Each of a robot's three arms sits on a 16 mm keyed shaft and must be kept from sliding off its end. The shaft has an M6 thread in its end, which stops 2 mm below the arm's outer face. Around the shaft, a ring on that face leaves a recess 24.5 mm in diameter and 6 mm deep. The part must press on the arm, not on the shaft, while links pull the arm along the shaft with up to 55 N. It works indoors with frequent reversals; three a year.

A disc under the M6 screw's head has to bridge the 16 mm bore and bear on the arm around it. I turn it from C45 bar and blacken it. The seat is faced in a second chucking so that it lies flat on the arm.

At 24 mm diameter it drops into the 24.5 mm recess and bears on a ring 4 mm wide, π/4 x (24² - 16²) = 251 mm². The 55 N pull is small beside the screw's clamping force, which sets the thickness. At 4 mm the disc is stiff enough to span the bore without dishing like a thin standard washer.

The shaft's end lies 2 mm lower, so tightening always clamps the arm. The hole is 6.6 mm, and the outer rim has a 0.5 mm chamfer.

CAD program (CadQuery, mm):

```python
"""End washer."""

import cadquery as cq

M6_CLEAR = 6.6
LEAD_IN = 0.5
END_WASHER_D, END_WASHER_T = 24, 4

washer = (
    cq.Workplane("XY")
    .circle(END_WASHER_D / 2)
    .extrude(END_WASHER_T)
    .faces(">Z")
    .edges()
    .chamfer(LEAD_IN)
    .faces(">Z")
    .workplane(origin=(0, 0, END_WASHER_T))
    .hole(M6_CLEAR)
)

result = washer
```
